Please design the hatch cover in the middle of a drone's upper deck. It closes a hexagonal opening 144 mm across flats, corner radius 8 mm, with two flats facing ±x. Six posts, 7 mm in diameter with M3 threads, stand under its corners, 74 mm from the centre at 30°, 90° and so on. Its top should lie flush with the deck, which is 2.5 mm thick and rests at the posts' height.

The electronics are taped on top: the flight controller, 46 x 70 mm, centred at (0, -4); the power module, 30 x 52, at (-47, 0); the receiver, 30 x 48, at (47, 0). Leads of up to 4 mm, some with small plugs, pass down ahead of the controller (+y) and behind it. A canopy keeps the rain off. The cover comes off to reach the motor plugs. Yearly need: 300.

This cover carries only some 150 g of electronics, so stiffness and fit decide it, not strength. To lie flush it must be as thick as the deck, 2.5 mm. Routed 7075 sheet, anodised, gives the units a flat, stiff base for their tape.

It measures 143 mm across flats and so drops in with 0.5 mm all round. Six 3.4 mm holes over the posts leave more than 5 mm of metal to the edge.

The leads get two slots with round ends, both clear of the units. The one ahead, 44 x 12 mm at y = 46, takes several leads side by side; the controller ends at y = 31. The one behind, 30 x 10 mm at y = -56, is 12 mm clear of the controller's rear edge. Closed slots keep the plate's rim whole, and the leads stay in them when the cover is lifted. Bare, square edges could chafe through the leads' insulation as the drone shakes, and short or cut the flight controller's supply. So the slots' edges are broken by 0.3 mm and lined with plastic edge trim for 2.5 mm sheet, glued in before the leads go through. The trim is the notched kind, which bends round the slots' ends of 6 and 5 mm radius. At 1.5 mm thick it leaves openings 9 and 7 mm wide for the 4 mm leads; its legs, at most 6 mm deep, stay clear of the controller, which is 9 mm from the nearer slot.

CAD program (FreeCAD, mm):

```python
"""Access plate."""

import math
import FreeCAD as App
import Part
from FreeCAD import Vector


def sin(angle):
    return math.sin(math.radians(angle))


def cos(angle):
    return math.cos(math.radians(angle))


def polar(radius, angle):
    return radius * cos(angle), radius * sin(angle)


CLEAR = {3: 3.4, 4: 4.5, 5: 5.5, 6: 6.6}
ARMS = range(6)
ARM_STEP = 60
PLATE_T = 2.5
PLATE_CORNER = 8
HATCH_APOTHEM, HATCH_GAP = 72, 0.5
HATCH_SLOTS = ((0, 46, 44, 12), (0, -56, 30, 10))  # x, y, length, width
SLOT_BREAK = 0.3  # off the slots' edges, which are then lined with edge trim
BETWEEN_ARMS = [ARM_STEP * k + 30 for k in ARMS]
HATCH_POSTS = [polar(74, a) for a in BETWEEN_ARMS]


def rounded_polygon(apothem, sides, corner):
    half = 180 / sides
    arcs = []
    for k in range(sides):
        angle = half * (2 * k + 1)
        centre = Vector(*polar((apothem - corner) / cos(half), angle))
        arcs.append([centre + Vector(*polar(corner, angle + turn)) for turn in (-half, 0, half)])
    edges = []
    for k, (start, middle, end) in enumerate(arcs):
        edges.append(Part.Arc(start, middle, end).toShape())
        edges.append(Part.LineSegment(end, arcs[(k + 1) % sides][0]).toShape())
    return Part.Face(Part.Wire(edges))


def slot(x, y, length, width):
    r = width / 2
    h = length / 2 - r
    outline = Part.Wire([
        Part.LineSegment(Vector(x - h, y - r, 0), Vector(x + h, y - r, 0)).toShape(),
        Part.Arc(Vector(x + h, y - r, 0), Vector(x + h + r, y, 0), Vector(x + h, y + r, 0)).toShape(),
        Part.LineSegment(Vector(x + h, y + r, 0), Vector(x - h, y + r, 0)).toShape(),
        Part.Arc(Vector(x - h, y + r, 0), Vector(x - h - r, y, 0), Vector(x - h, y - r, 0)).toShape(),
    ])
    return Part.Face(outline)


plate = rounded_polygon(HATCH_APOTHEM - HATCH_GAP, 6, PLATE_CORNER).extrude(Vector(0, 0, PLATE_T))
for x, y, length, width in HATCH_SLOTS:
    plate = plate.cut(slot(x, y, length, width).extrude(Vector(0, 0, PLATE_T)))

# The slots are the only openings so far
slot_edges = [
    e for e in plate.Edges
    if e.BoundBox.ZLength < PLATE_T / 2
    and math.hypot(e.CenterOfMass.x, e.CenterOfMass.y) < HATCH_APOTHEM - HATCH_GAP - 1
]
plate = plate.makeChamfer(SLOT_BREAK, slot_edges)

for x, y in HATCH_POSTS:
    plate = plate.cut(Part.makeCylinder(CLEAR[3] / 2, PLATE_T + 2, Vector(x, y, -1)))

result = plate
Part.show(result)
```
